- Holds the linear actuator that lifts a soft serve draw valve.
- Datum: the lower pair of nuts in the freezer's front plate, on their centreline.
- Front plate: four M5 clinch nuts, at ±26 mm and heights 0 and 135.
- Actuator: flat rear face 39 mm in front of the plate, with two M5 threads on the centreline at heights 41 and 94. Its rod's axis is another 21 mm forward.
- Load: 300 N along the rod, 400 N at peak, up or down.
- The actuator is screwed on first, on the bench; the unit is then mounted from the front.
- A hood covers it, 247 mm wide inside, with its roof at height 151.
- Splashes of mix and cleaning agents.
- Yearly need: 300.

The actuator must stand off a plate and still be screwed from behind. A top hat does both: a web for the actuator, two shelves, and two feet with screws that stay in reach from the front. It is laser cut from 2 mm 304 and bent four times, with no welds.

The web stands 39 mm out and is 107 mm high, the shelves just inside the foot screws. The width of 72 mm leaves 10 mm beside the screws at ±26 mm. The feet end at height 143, under the hood's roof.

At 400 N each shelf carries 200 N and bends like a beam held at both ends: 200 × 37 / 2 = 3,700 N mm, and 6 × 3,700 / (72 × 2²) = 77 MPa. All holes are 5.5 mm, so the rod can be lined up before tightening.

The part in CadQuery (millimetres):

```python
"""Push rod bracket. The lower pair of nuts is at z = 134, about x = 0; the front plate's face is y = -2, and forward is -y."""

import cadquery as cq

SHEET = 2
CLEAR = {3: 3.4, 4: 4.5, 5: 5.5, 6: 6.6, 8: 9}  # ISO 273 clearance holes
PUSH_ROD_BACK, PUSH_ROD_Z = -41, (148, 255)
PUSH_ROD_SCREWS = [(0, 175), (0, 228)]
PUSH_ROD_FEET = [(x, z) for x in (-26, 26) for z in (PUSH_ROD_Z[0] - 14, PUSH_ROD_Z[1] + 14)]

low, top = PUSH_ROD_Z

# The section of the folded sheet, as (y, z): down one face and back up the other
section = [
    (-2 * SHEET, top + 22),
    (-2 * SHEET, top),
    (PUSH_ROD_BACK, top),
    (PUSH_ROD_BACK, low),
    (-2 * SHEET, low),
    (-2 * SHEET, low - 22),
    (-SHEET, low - 22),
    (-SHEET, low + SHEET),
    (PUSH_ROD_BACK + SHEET, low + SHEET),
    (PUSH_ROD_BACK + SHEET, top - SHEET),
    (-SHEET, top - SHEET),
    (-SHEET, top + 22),
]
inside_bends = [section[i] for i in (1, 4, 8, 9)]
outside_bends = [section[i] for i in (2, 3, 7, 10)]

bracket = cq.Workplane("YZ").polyline(section).close().extrude(36, both=True)
for corners, radius in ((inside_bends, SHEET), (outside_bends, 2 * SHEET)):
    for y, z in corners:
        bracket = bracket.edges("|X").edges(cq.selectors.NearestToPointSelector((0, y, z))).fillet(radius)

holes = (
    cq.Workplane("XZ")
    .pushPoints(PUSH_ROD_SCREWS + PUSH_ROD_FEET)
    .circle(CLEAR[5] / 2)
    .extrude(-PUSH_ROD_BACK)
)

result = bracket.cut(holes)
```
